Three of these, 900 a year, help to raise a slope mower's cutter deck, each turning about 30 degrees on a hub with a 32 mm spigot that is welded into it. With the deck at its highest, and measured from the hub's centre, the deck hangs 240 mm to the rear and 8 degrees above level, on a flanged polymer bush 18 mm in diameter and 8 mm long under its flange, while a tie rod's clevis, with a 10 mm slot and a 10 mm pin, holds on at 90 mm, 15 degrees forward of upright. One of the three is also welded to the end of a 38 mm cross-tube, 48 mm up toward that pin; should the deck jam at one corner, its eye takes 2.3 kN and the pin about 6.3 kN, outdoors and in dirt.

The main loads lie in one plane, so a flat plate serves, cut by laser from S355. Its 8 mm thickness fills the bush's length and leaves 1 mm each side in the clevis.

A jam puts about 550 N m through the hub. Across the 32.2 mm hub hole the lever is 52 mm wide; even if the welded hub carried nothing, that section would see 550,000 / 2,750 = 200 MPa. From there the long arm tapers to a 17 mm radius round the bush, since the bending falls toward it. The pin bears 6,300 / (10 × 8) = 79 MPa.

The short arm swells to a 23 mm radius where the cross-tube is welded on, and a 20 mm hole there vents the tube. All three have it, so that one blank serves every place. The holes for bush and pin are drilled and reamed, and chamfered 0.5 mm, the pin's on one side and the bush's on both. The bush is pressed in from the face toward the mower's middle, and on the one crank that sits at the left this is the opposite face from the other two; with a chamfer on one side only, a sharp edge there could shave the bush.

CAD program (FreeCAD, mm):

```python
"""Bell crank."""

import FreeCAD as App
import Part
from FreeCAD import Vector
from math import acos, atan2, cos, degrees, hypot, pi, radians, sin

LINK_L = 240
LINK_RISE = 8
ARM_LEAN = 15
TIE_R = 90
CRANK_T = 8
CRANK_SEAT = 32
LIFT_TUBE_R = 48
PIN_D = 10
LINK_EYE = 18
EYE_CHAMFER = 0.5


def polar(radius, angle):
    return radius * cos(radians(angle)), radius * sin(radians(angle))


def wrap(wheels):
    """The way of a belt anticlockwise round wheels (x, y, r); r is negative where its back runs on the wheel.
    For each wheel: centre, radius, and the angles at which the belt meets and leaves it."""
    normals = [atan2(b[1] - a[1], b[0] - a[0]) - acos((a[2] - b[2]) / hypot(b[0] - a[0], b[1] - a[1])) for a, b in zip(wheels, wheels[1:] + wheels[:1])]
    way = []
    for k, (x, y, r) in enumerate(wheels):
        turn = (normals[k] - normals[k - 1]) % (2 * pi)
        way.append((Vector(x, y, 0), r, degrees(normals[k - 1]), degrees(normals[k - 1] + turn - (2 * pi if r < 0 else 0))))
    return way


def tangent_outline(*circles):
    """The outline of a lever: its round ends (x, y, r), anticlockwise, joined by tangents."""
    way, edges = wrap(list(circles)), []
    for (centre, r, meets, leaves), (onward, r_next, _, _) in zip(way, way[1:] + way[:1]):
        start, middle, end = (centre + Vector(*polar(r, angle), 0) for angle in (meets, (meets + leaves) / 2, leaves))
        edges.append(Part.Arc(start, middle, end).toShape())
        edges.append(Part.LineSegment(end, onward + Vector(*polar(r_next, leaves), 0)).toShape())
    return Part.Face(Part.Wire(edges))


PIVOT = polar(LINK_L, LINK_RISE)


def plate(outline):
    return outline.translated(Vector(0, 0, -CRANK_T / 2)).extrude(Vector(0, 0, CRANK_T))


def hole(radius, x, y):
    return Part.makeCylinder(radius, CRANK_T + 2, Vector(x, y, -CRANK_T / 2 - 1))


def circles_at(shape, z):
    return [e for e in shape.Edges if isinstance(e.Curve, Part.Circle) and abs(e.BoundBox.Center.z - z) < 0.01 and e.BoundBox.ZLength < 0.01]


def crank(arm, pins):
    """A bell crank: the link to the deck, and an upright arm with pin holes at these radii. The 20 mm hole vents the cross shaft."""
    pad = (*polar(LIFT_TUBE_R, 90 + ARM_LEAN), 23)
    link = plate(tangent_outline((0, 0, 26), (*PIVOT, 17)))
    upright = plate(tangent_outline((0, 0, 25), pad, (*polar(arm, 90 + ARM_LEAN), 13), pad))
    lever = link.fuse(upright).removeSplitter()

    holes = [hole(10, *pad[:2]), hole(CRANK_SEAT / 2 + 0.1, 0, 0), hole(LINK_EYE / 2, *PIVOT)]
    holes += [hole(PIN_D / 2, *polar(r, 90 + ARM_LEAN)) for r in pins]
    lever = lever.cut(holes)

    lever = lever.makeChamfer(EYE_CHAMFER, [e for e in circles_at(lever, CRANK_T / 2) if e.Curve.Radius < LINK_EYE / 2 + 0.1])
    # On the mower's left the bush goes in from the other face
    lever = lever.makeChamfer(EYE_CHAMFER, [e for e in circles_at(lever, -CRANK_T / 2) if abs(e.Curve.Radius - LINK_EYE / 2) < 0.1])
    return lever


result = crank(TIE_R, [TIE_R])
Part.show(result)
```
